We need 300,000 axles a year for a flying ball whose core spins inside a loose cage. The axle is fixed in the core. Datum: ball centre, z up.

- Cage sockets: upper bore 1.7 mm, from z = 40.7 to 46.1; lower bore 2.2 mm, from -40.6 to -45.6. The cage needs 0.6 mm of end float in all.
- Core drum: stands on the axle with its underside at z = -2.1. Its bore runs up to z = 7 and narrows to 1.9 mm.
- Head cover: a 1.7 mm hole at z = 39.4 to 40.1.
- Propeller: bore 2.62 mm, hub 8.15 long, turning below the drum at 13,000 rpm with a 0.5 mm washer above it. It needs 0.35 mm of end play.
- Sleeve below the propeller: a square hole, 1.9 mm across flats.

In a 1.5 m fall, expect about 0.7 N m of bending in the middle, or 125 N along the axis either way.

Bending in the fall sets the thickness. At 2 mm the section modulus is 0.785 mm³, so 0.7 N m gives about 900 MPa, which asks for hard-drawn 304 wire. At 1.5 mm it would be over 2,100 MPa. Only the upper end, above z = 32, is reduced to 1.5 mm, for the cover's hole and the cage's socket.

Heading suits the volume and keeps the drawn wire's strength. The wire starts at the journal's 2.5 mm. The header reduces the shanks and upsets a collar 4 mm across and 0.7 mm thick, on which the drum stands. The journal below it is 9 mm long: washer, hub and 0.35 mm of play. Its lower shoulder stops the sleeve, so a fall can't close that play.

Against a pull off the collar, a diamond knurl is rolled on the shank inside the drum, 8 mm long, from z = -1.5 to 6.5, and with crests 0.1 mm above the shank. A plain shank would hold by friction alone, and only above z = -0.3, where the drum's bore is narrower than 2 mm: 46 mm² there, at the 5 MPa or so that a plastic boss keeps after creep and a friction of 0.2, give 46 N of the 125. The knurl's 150 crests face the pull with about 3 mm² and take the other 79 N at 26 MPa, which even polypropylene bears. The grooves between the crests aren't drawn. At 0.1 mm deep they leave 1.8 mm, where 0.7 N m gives about 1,220 MPa, still within hard-drawn 304 wire. The ends, at 45.8 and -45.3, leave 0.3 mm to each socket's floor and are chamfered 0.3 mm.

The part in build123d (millimetres):

```python
"""Axle."""

from build123d import *

LEAD_IN = 0.3
AXLE_D, AXLE_TOP_D, AXLE_STEP_Z = 2, 1.5, 32
AXLE_TOP = 45.8
AXLE_BOTTOM = -45.3
COLLAR_D, COLLAR_T, JOURNAL_D, JOURNAL_L = 4, 0.7, 2.5, 9
DRUM_BOTTOM = -2.1
COLLAR_Z = DRUM_BOTTOM - COLLAR_T
SLEEVE_TOP = COLLAR_Z - JOURNAL_L
KNURL_Z, KNURL_L, KNURL_RISE = -1.5, 8, 0.1  # a diamond knurl holds the drum on the collar
KNURL_ROWS, KNURL_CRESTS = 15, 10  # rows along the shank, crests in each


def turned(*outlines):
    """Outlines of (r, z) revolved about the axle."""
    with BuildPart() as body:
        for outline in outlines:
            with BuildSketch(Plane.XZ):
                with BuildLine():
                    Polyline(*outline, close=True)
                make_face()
            revolve(axis=Axis.Z)
    return body.part


def axle_outline():
    top, shank, collar, journal = AXLE_TOP_D / 2, AXLE_D / 2, COLLAR_D / 2, JOURNAL_D / 2
    return [(0, AXLE_BOTTOM), (shank - LEAD_IN, AXLE_BOTTOM), (shank, AXLE_BOTTOM + LEAD_IN), (shank, SLEEVE_TOP), (journal, SLEEVE_TOP),
            (journal, COLLAR_Z), (collar, COLLAR_Z), (collar, DRUM_BOTTOM), (shank, DRUM_BOTTOM), (shank, AXLE_STEP_Z), (top, AXLE_STEP_Z + 0.8),
            (top, AXLE_TOP - LEAD_IN), (top - LEAD_IN, AXLE_TOP), (0, AXLE_TOP)]


def knurl_crest():
    """A crest of the knurl on +x, rooted in the shank; the grooves between crests aren't drawn."""
    with BuildPart() as body:
        for rise, width in ((-KNURL_RISE, 0.4), (KNURL_RISE, 0.13)):
            with BuildSketch(Plane.YZ.offset(AXLE_D / 2 + rise)):
                Polygon((width / 2, 0), (0, width), (-width / 2, 0), (0, -width), align=None)
        loft()
    return body.part


crest = knurl_crest()

with BuildPart() as axle:
    add(turned(axle_outline()))
    for row in range(KNURL_ROWS):  # every other row is turned by half a pitch
        with Locations((0, 0, KNURL_Z + KNURL_L * (row + 0.5) / KNURL_ROWS)):
            with PolarLocations(0, KNURL_CRESTS, (row % 2 + 0.5) * 180 / KNURL_CRESTS):
                add(crest)

result = axle.part
```
